Divers hand the camera housing up to the boat on a lanyard clipped to both sides. We need its attachment point, one on top of each grip, so 600 a year.

The datum is the axis of the lamp ball that stands on the grip. The ball's base is 39 mm long and 20 mm wide. Two M5 screws, 13.5 mm either side of the axis along its length, go through it into the grip. The new part may lie between base and grip if it takes up no more than 3 mm of height there. The grip's top ends 22 mm inwards of the axis.

The lanyard rises from each side towards the middle, at about 50° to the horizontal. The whole load is 200 N, so each side lifts 100 N, and the pull may swing to vertical. The snap hooks need a 12 mm hole. Salt water, and bare hands near the edges.

The ball's base already clamps the right spot, so a flat strip under it needs no screws of its own. It is 2 mm 316 sheet, laser cut, bent once, tumbled to take off sharp edges, and passivated.

The strip is 20 mm wide like the base, with two 5.5 mm holes for the M5 screws. Its bend starts just beyond the base's inner edge and lifts the tongue by 50°, in line with the lanyard. The inner bend radius equals the thickness.

The tongue has a 13 mm hole and a round end, which leaves 3.5 mm of metal round the hook. In line, 100 N of lift is a pull of 130 N, only 9 MPa across the 14 mm² beside the hole. The harder case is a vertical pull. Then 100 N acts about 15 mm beyond the base, and 1,500 N mm on a 20 x 2 mm section gives 113 MPa, about half of what annealed 316 bears before it yields.

CAD program (OpenSCAD, mm):

```openscad
// Lanyard eye.

$fn = 96;
eps = 0.01;

BALL_SCREW = 13.5;
BASE_L = 39;
BASE_W = 20;
EYE_T = 2;
EYE_KNEE = -21.5;
EYE_ANGLE = 50;
EYE_L = 24;
EYE_HOLE = 13;

function polar(r, angle, p = [0, 0]) = p + r * [cos(angle), sin(angle)];

knee = [EYE_KNEE, EYE_T / 2];
tip = polar(EYE_L, 180 - EYE_ANGLE, knee);
centre = polar(EYE_L - BASE_W / 2, 180 - EYE_ANGLE, knee);

// The bend, at an inner radius of one thickness
bend = [EYE_KNEE + 1.5 * EYE_T * tan(EYE_ANGLE / 2), 2 * EYE_T];
bend_steps = 20;

function bend_arc(r, from, to) = [
    for (i = [0 : bend_steps])
        polar(r, from + (to - from) * i / bend_steps, bend)
];

// The section of the sheet
section = concat(
    [[BASE_L / 2, 0], [BASE_L / 2, EYE_T]],
    bend_arc(EYE_T, 270, 270 - EYE_ANGLE),
    [
        polar(EYE_T / 2, 90 - EYE_ANGLE, tip),
        polar(-EYE_T / 2, 90 - EYE_ANGLE, tip)
    ],
    bend_arc(2 * EYE_T, 270 - EYE_ANGLE, 270)
);

// Cuts both corners off a strip that ends at x = 0
module end_corners(r) {
    linear_extrude(2 * EYE_T, center = true)
        difference() {
            translate([-r, -BASE_W / 2 - eps])
                square([r + eps, BASE_W + 2 * eps]);
            hull()
                for (side = [-1, 1])
                    translate([-r, side * (BASE_W / 2 - r)])
                        circle(r);
        }
}

difference() {
    rotate([90, 0, 0])
        linear_extrude(BASE_W, center = true)
            polygon(section);

    // The rounded corners of the eye and of the base
    translate([tip.x, 0, tip.y])
        rotate([0, EYE_ANGLE - 180, 0])
            end_corners(BASE_W / 2 - 0.1);
    translate([BASE_L / 2, 0, EYE_T / 2])
        end_corners(4);

    // Eye hole
    translate([centre.x, 0, centre.y])
        rotate([0, EYE_ANGLE, 0])
            cylinder(h = 2 * EYE_T, d = EYE_HOLE, center = true);

    // Screw holes
    for (side = [-1, 1])
        translate([side * BALL_SCREW, 0, 0])
            cylinder(h = 4 * EYE_T, d = 5.5, center = true);
}
```
